Please design the band that anchors a worn harness at the waist. The wearer is 720 mm round there, over clothes. Ten a year, each cut to the customer.

Datum: centre of the back at the band's mid-height, measured along the band, plus toward her right, up positive. All fixing points take 2.9 mm posts with 8 mm heads.
- Back link: (4, 17) and (5, −21) mm.
- Belt strap: (239, 21) and (308, 17) mm.
- Buckle strap: (−250, 7.5) and (−250, 19.5) mm. It folds round a buckle bar at x = −345 mm and has one leg on each face of the band, so the band must stop short of the bar.

The belt can be pulled with 50 N. It closes in front and adjusts 35 mm each way, so leave the front open enough for that. It has to bend with her when she sits.

The band must follow a waist, flex with it and hold posts near its ends, so I use 2 mm leather, cut flat by laser with its holes and then curved over a form. Ten a year doesn't pay for a cutting die.

It is one piece, about 655 mm long. As drawn it stands a few millimetres off her and leaves roughly 90 mm open in front; pulled snug it leaves 720 − 655 = 65 mm. The 90 mm is with the belt in its middle hole; taking it in by 35 mm from there still leaves 90 − 35 = 55 mm, so the ends don't meet. The left end stops at −329 mm, 16 mm before the buckle's bar, which gives the folded strap room to turn.

A height of 90 mm leaves at least 22 mm of leather above and below every hole. Across a belt hole, 50 N gives 50 / (87 × 2) = 0.3 MPa, so the section is lightly loaded. The outer belt hole has about 17 mm to the end. The curve is made of bends of 38 to 80 mm radius, and the corners are rounded, most of all at the buckle end.

CAD program (build123d, mm):

```python
"""Waist band."""

from collections import namedtuple
from math import atan2, ceil, copysign, cos, degrees, hypot, radians, sin, tan, tau
from build123d import *

HIDE = 2
PUNCH = 3
WAIST = Location((0, 0, 284), (5, 1, 0))
BAND_LANDS = [(55, -92, 8), (108, -67, 46), (135, -8, 90), (105, 51, 138), (0, 80, 180), (-105, 51, -138), (-139, -8, -90), (-106, -71, -45), (-45, -96, -7)]
BAND_RADII = [38, 55, 68, 80, 80, 66, 66, 72]  # one piece round the back
BAND_HIGH, BAND_LEFT, BAND_RIGHT = 90, -329, 325
STRAP_LINE = 13.5
BELT_RIVETS = (-162, -92)
BELT_RISE = 3
BUCKLE_AT = -31
BUCKLE_LONG = 47
BUCKLE_RIVETS = ((2, -6), (2, 6))  # on the band's second land
MIDLINE, LEAN = 5, 3  # the plane of symmetry, level with the back land: her left shoulder is the lower
BACK_LAND = (-25, 88, 470, 180, -5)
LINK_RIVETS = ((-200, 0), (-162, 0))
UP = Vector(0, 0, 1)
Roll = namedtuple("Roll", "start way angle radius inner k length")


class Form:
    """How a flat piece of leather lies when it is worn: flat lands (planes of the flesh side, z toward the grain, x along the piece) joined by rolls.
    A radius is to the flesh side, and negative where the grain side is hollow. The base land is the XY plane of the pattern."""

    def __init__(self, lands, radii, thick, base=0):
        self.lands, self.radii, self.thick, self.base = lands, radii, thick, base
        self.place = Location(lands[base])
        frames, rolls = [lands[0]], []
        for here, there, radius in zip(lands, lands[1:], radii):
            side = 1 if radius > 0 else -1
            axis = here.z_dir.cross(there.z_dir)
            folded_back = axis.length < 1e-6  # such a fold starts at the land's origin
            axis = here.y_dir if folded_back else axis.normalized()
            axis *= side if axis.cross(here.z_dir).dot(here.x_dir) > 0 else -side
            way = axis.cross(here.z_dir) * side
            angle = atan2(here.z_dir.cross(there.z_dir).dot(axis), here.z_dir.dot(there.z_dir)) % tau
            centre = here.origin - here.z_dir * radius
            if not folded_back:
                centre += way * (((there.origin - centre).dot(there.z_dir) - radius) / way.dot(there.z_dir))
            inner = radius if radius > 0 else -radius - thick
            k = 0.38 if inner <= thick else 0.43 if inner <= 3 * thick else 0.5
            length = angle * (inner + k * thick)
            rolls.append((centre + here.z_dir * radius, way, angle, radius, inner, k, length))
            hinge, last = Axis((0, 0, 0), axis), frames[-1]
            origin = centre + (last.origin - way * length - centre).rotate(hinge, degrees(angle))
            frames.append(Plane(origin, last.x_dir.rotate(hinge, degrees(angle)), there.z_dir))
        shift = Location(frames[base]).inverse() * self.place
        self.frames = [Plane(Location(frame) * shift) for frame in frames]
        self.rolls = [Roll(f.to_local_coords(start), f.to_local_coords(f.origin + way), *rest) for f, (start, way, *rest) in zip(self.frames, rolls)]

    def layer(self, first, last, lift):
        """Lands and radii of a layer that lies this far above the flesh side, from one land to another."""
        return [land.offset(lift) for land in self.lands[first:last + 1]], [radius + lift for radius in self.radii[first:last]]

    def at(self, x, y, lift=0):
        """The place of the pattern's point x, y, this far above the flesh side."""
        point = Vector(x, y)
        for frame, roll in zip(self.frames, self.rolls):
            run = (point - roll.start).dot(roll.way)
            if run < roll.length:
                run = max(run, 0)
                turn = copysign(degrees(roll.angle) * run / roll.length, roll.radius)
                hub = Location(point - roll.way * run - UP * roll.radius, UP.cross(roll.way), turn)
                return Location(frame) * hub * Pos(0, 0, roll.radius + lift)
        return Location(self.frames[-1]) * Pos(x, y, lift)

    def under(self, place):
        """The pattern's x, y that lies under or over a place."""
        found = []
        for frame, roll in zip(self.frames, [*self.rolls, None]):
            p = frame.to_local_coords(place.position)
            found.append((p.X, p.Y))
            if roll:
                run = (p - roll.start).dot(roll.way)
                turned = atan2(run, (p.Z + roll.radius) * copysign(1, roll.radius)) % tau
                p += roll.way * (turned / roll.angle * roll.length - run)
                found.append((p.X, p.Y))
        miss = lambda seen: 100 * hypot(seen.origin.X, seen.origin.Y) + abs(seen.origin.Z) + 20 * (1 - abs(seen.z_dir.Z))
        return min(found, key=lambda xy: miss(Plane(self.at(*xy).inverse() * place)))

    def curled(self, face, roll):
        """The solid of a part of the pattern that lies in one roll, in the frame of the land before it."""
        runs = [(Vector(v) - roll.start).dot(roll.way) for v in face.vertices()]
        middle, rate = (min(runs) + max(runs)) / 2, roll.angle / roll.length
        along, normal = UP.cross(roll.way), UP * copysign(1, roll.radius)
        out = roll.way * sin(rate * middle) + normal * cos(rate * middle)
        onward = roll.way * cos(rate * middle) - normal * sin(rate * middle)
        centre = roll.start - UP * roll.radius

        def cast(reach):
            def seen(p):
                p -= roll.start
                return centre + along * p.dot(along) + (out + onward * tan(rate * (p.dot(roll.way) - middle))) * reach

            steps, edges = [k / 10 for k in range(11)], []
            for e in face.outer_wire().order_edges():
                square = e.geom_type == GeomType.LINE and min(abs((e % 0).dot(along)), abs((e % 0).dot(roll.way))) < 1e-7
                edges.append(Edge.make_line(seen(e @ 0), seen(e @ 1)) if square else Edge.make_spline([seen(e @ s) for s in steps], parameters=steps))
            return Wire(edges)

        hub = Plane(centre + along * ((face.center() - roll.start).dot(along) - 300), -out, along)
        tube = Solid.make_cylinder(roll.inner + self.thick, 600, hub) - Solid.make_cylinder(roll.inner, 600, hub)
        return tube & Solid.make_loft([cast(0.6 * roll.inner), cast(roll.inner + self.thick + 1)], ruled=True)

    def rolled(self, pattern):
        """The pattern as a solid on this form, about the base land. Round holes are punched square to the leather."""
        face = pattern.faces()[0]
        holes = [w.edge() for w in face.inner_wires() if len(w.edges()) == 1]
        rest, parts = [Face(face.outer_wire(), [w for w in face.inner_wires() if len(w.edges()) > 1])], []

        def cut_off(roll, run):
            plane = Plane(roll.start + roll.way * run, z_dir=roll.way)
            faces = [f for whole in rest for f in Compound(whole.split(plane, Keep.ALL)).faces()]
            rest[:] = [f for f in faces if plane.to_local_coords(f.center()).Z > 0]
            return [f for f in faces if plane.to_local_coords(f.center()).Z <= 0]

        for frame, roll in zip(self.frames, self.rolls):
            parts += [Location(frame) * Solid.extrude(f, UP * self.thick) for f in cut_off(roll, 0)]
            steps = ceil(degrees(roll.angle) / 100)
            for k in range(steps):
                parts += [Location(frame) * self.curled(f, roll) for f in cut_off(roll, roll.length * (k + 1) / steps)]
        parts += [Location(self.frames[-1]) * Solid.extrude(f, UP * self.thick) for f in rest]
        whole = parts[0].fuse(*parts[1:], glue=True, tol=1e-4) if parts[1:] else parts[0]
        punches = [Solid.make_cylinder(e.radius, self.thick + 2, Plane(self.at(e.arc_center.X, e.arc_center.Y, -1))) for e in holes]
        return (whole.cut(*punches) if punches else whole).transform_shape(Plane(self.place).forward_transform)


def facing(bearing, rise=0):
    """A direction: bearing from the wearer's front toward her left, rise above the horizontal."""
    b, r = radians(bearing), radians(rise)
    return Vector(sin(b) * cos(r), -cos(b) * cos(r), sin(r))


BAND = Form([Plane(WAIST * Location(Plane((x, y, 0), UP.cross(facing(b)), facing(b)))) for x, y, b in BAND_LANDS], BAND_RADII, HIDE, base=4)
BUCKLE_PLACE = Location(BAND.lands[0]) * Pos(BUCKLE_AT, STRAP_LINE)
BUCKLE_LAND, BUCKLE_REAR = Plane(BUCKLE_PLACE), Plane(Location(BAND.lands[1]) * Pos(0, STRAP_LINE))
BELT = Form([*BAND.layer(6, 8, HIDE)[0], BUCKLE_LAND.offset(3 * HIDE)], [*BAND.layer(6, 8, HIDE)[1], 40], HIDE, base=3)
BACK = facing(*BACK_LAND[3:])
SPINE = Plane(Location(Plane((MIDLINE, *BACK_LAND[1:3]), Vector(1, 0).cross(BACK), BACK)) * Rot(0, 0, LEAN))
LINK = Form([Plane(Location(BAND.lands[4]) * Pos(0, 0, HIDE) * Rot(0, 0, 90)), SPINE.offset(HIDE)], [-100], HIDE, base=1)
belt_line = lambda x: max(-x - BUCKLE_LONG / 2, 0) * tan(radians(BELT_RISE))
BELT_SET = [BELT.at(x, belt_line(x), HIDE) for x in BELT_RIVETS]
BUCKLE_SET = [Location(BUCKLE_REAR) * Pos(x, y, 2 * HIDE) for x, y in BUCKLE_RIVETS]
LINK_SET = [LINK.at(x, y, HIDE) for x, y in LINK_RIVETS]


def outline(corners):
    """A face from corners x, y and radius."""
    with BuildSketch() as shape:
        with BuildLine():
            FilletPolyline(*[corner[:2] for corner in corners], radius=[corner[2] for corner in corners], close=True)
        make_face()
    return shape.sketch


def pattern(form, corners, holes=(), windows=()):
    """A flat pattern: its outline, less windows and holes. holes: pairs of a diameter and places on the form."""
    with BuildSketch() as flat:
        add(outline(corners))
        for window in windows:
            add(outline(window), mode=Mode.SUBTRACT)
        for diameter, places in holes:
            with Locations(*[form.under(place) for place in places]):
                Circle(diameter / 2, mode=Mode.SUBTRACT)
    return flat.sketch


def waist_band_pattern():
    top = BAND_HIGH / 2
    corners = [(BAND_LEFT, -top, 58), (BAND_RIGHT - 4, -top, 10), (BAND_RIGHT + 2, top, 14), (BAND_LEFT, top, 26)]
    return pattern(BAND, corners, [(PUNCH, BELT_SET + BUCKLE_SET + LINK_SET)])


form = BAND
flat = waist_band_pattern()

with BuildPart() as piece:
    add(form.rolled(flat))

result = piece.part
```
